In the tail of an underwater robot, a bracket must hold a circuit board and a floating connector in the round mouth of a dry can. Take lengths aft from the module's front joint and heights from its axis. The mouth is 69 mm across and ends in a step at 27 mm, which closes it above height 22 and has screw holes 10 mm to each side at height 26. The connector's flange seats at 18.4 mm, centred 12 mm to port at height 11, with screws 29 mm apart; its 16 × 6 mm body needs 1 mm of float all round, and mating pushes it aft with about 30 N. The board's front face lies at 39 mm, with holes 28 mm to each side at height −2. Five leads come forward past the board and must be plugged from the front. 100 a year.

The leads need the middle of the mouth open, so the holder is an arch round its upper edge. Its outside radius is 34.2 mm, 0.3 mm inside the bore. It is 3.6 mm thick, from the back of the connector's block to the can's step, and two screws at the top hold it.

The connector's block hangs in the arch. Its opening gives the body 1 mm of float and is open downwards, so that the connector goes in with its wires attached. The 30 N push acts about 11 mm below the step's support. That is 330 N mm on a section some 52 mm wide, or about 3 MPa.

Two 5 mm posts run 12 mm aft from the arch's feet to the board, with pilot holes for small tapping screws. Arch, block and posts point different ways, which powder printing in nylon makes in one piece without tooling.

The part in build123d (millimetres):

```python
"""Board holder. An arch in the can's mouth with the tail module's face plug and board; the fittings' leads come forward under it."""

from build123d import *

HIGH = (Align.CENTER, Align.CENTER, Align.MAX)
MODULE_PITCH = 43
MIDDLE_YS = [136 + k * MODULE_PITCH for k in range(2)]
REAR_Y = MIDDLE_YS[-1] + MODULE_PITCH
STERN_Y = 244
PILOT22 = 1.7
CLEAR3 = 3.4
BULKHEAD_BORE_R = 34.5
CAN_R = 39.5
CAN_STEP_Y = 5
BOARD_T = 1.6
BOARD_Y = 7.5
POST_D = 5
POST_L = 7
FACE_X = 12
FACE_Z = 11
FACE_HEADER = (18, 8, 7)
FACE_BODY = (16, 6, 3)
FACE_FLANGE = (38, 9, 1.5)
FACE_GAP, FACE_FLOAT, FACE_SCREW_X, FACE_SEAT_W, FACE_SEAT_T = 0.8, 1, 14.5, 35, 5
FACE_SEAT_Y = BOARD_Y + BOARD_T + FACE_HEADER[2] + FACE_GAP + FACE_FLANGE[2]
CARRIER_WALL = 2.5
CARRIER_DECK_Z = 2
CARRIER_TOP = CARRIER_DECK_Z + CARRIER_WALL
TAIL_BOARD_Y = 261
TAIL_BOARD_HOLES, HOLDER_SCREWS, HOLDER_LEG_X, HOLDER_ARCH_Z = [(28, -2), (-28, -2)], [(10, 26), (-10, 26)], 25, 20


def facing(origin, z, x=None):
    return Plane(origin, x_dir=x or ((0, 1, 0) if z[0] else (1, 0, 0)), z_dir=z).location


def aft(x, y, z):
    return facing((x, y, z), (0, 1, 0))


def fore(x, y, z):
    return facing((x, y, z), (0, -1, 0))


def across(y):
    """The plane square to the hull at y: its x is to port, its y is up, and it faces forward."""
    return Plane.XZ.offset(-y)


def drill(places, d, depth):
    """Holes that run from each place against its z."""
    with Locations(*places):
        Cylinder(d / 2, depth, align=HIGH, mode=Mode.SUBTRACT)


def board_posts(holes, y, length):
    """Posts that end at y, with pilots for a board's screws."""
    ends = [aft(x, y, z) for x, z in holes]
    with Locations(*ends):
        Cylinder(POST_D / 2, length, align=HIGH)
    drill(ends, PILOT22, POST_L - 1)


REAR_L = STERN_Y - REAR_Y


def plug_seat(open_to):
    """The block that the face plug floats on; its slot, open up (1) or down (-1), lets the plug's lead in."""
    with BuildPart() as seat:
        with Locations((FACE_X, FACE_SEAT_Y + FACE_SEAT_T / 2, FACE_Z)):
            Box(FACE_SEAT_W, FACE_SEAT_T, 2 * (FACE_Z - CARRIER_TOP))
        chamfer(seat.edges().filter_by(Axis.Y).group_by(Axis.Z)[-1], 1)
        with Locations((FACE_X, FACE_SEAT_Y + FACE_SEAT_T / 2, FACE_Z + open_to * 2)):
            Box(FACE_BODY[0] + 2 * FACE_FLOAT, FACE_SEAT_T, FACE_BODY[1] + 2 * FACE_FLOAT + 4, mode=Mode.SUBTRACT)
        drill([fore(FACE_X + s * FACE_SCREW_X, FACE_SEAT_Y, FACE_Z) for s in (1, -1)], PILOT22, FACE_SEAT_T)
    return seat.part


HOLDER_Y, HOLDER_END = FACE_SEAT_Y + FACE_SEAT_T, REAR_L + CAN_STEP_Y

low = TAIL_BOARD_HOLES[0][1] - POST_D
with BuildPart() as holder:
    with BuildSketch(across(HOLDER_END)):
        Circle(BULKHEAD_BORE_R - 0.3)
        with Locations((0, low - BULKHEAD_BORE_R)):
            Rectangle(2 * CAN_R, 2 * BULKHEAD_BORE_R, mode=Mode.SUBTRACT)
        left, under = FACE_X - FACE_SEAT_W / 2, FACE_Z + FACE_BODY[1] / 2 + FACE_FLOAT
        Polygon((HOLDER_LEG_X, low - 1), (HOLDER_LEG_X, under), (left, under), (left, HOLDER_ARCH_Z), (6 - HOLDER_LEG_X, HOLDER_ARCH_Z), (-HOLDER_LEG_X, HOLDER_ARCH_Z - 6),
                (-HOLDER_LEG_X, low - 1), align=None, mode=Mode.SUBTRACT)
        with Locations(*HOLDER_SCREWS):
            Circle(CLEAR3 / 2, mode=Mode.SUBTRACT)
    extrude(amount=HOLDER_END - HOLDER_Y)
    add(plug_seat(-1))
    board_posts(TAIL_BOARD_HOLES, TAIL_BOARD_Y - REAR_Y, TAIL_BOARD_Y - REAR_Y - HOLDER_END)

result = holder.part
```
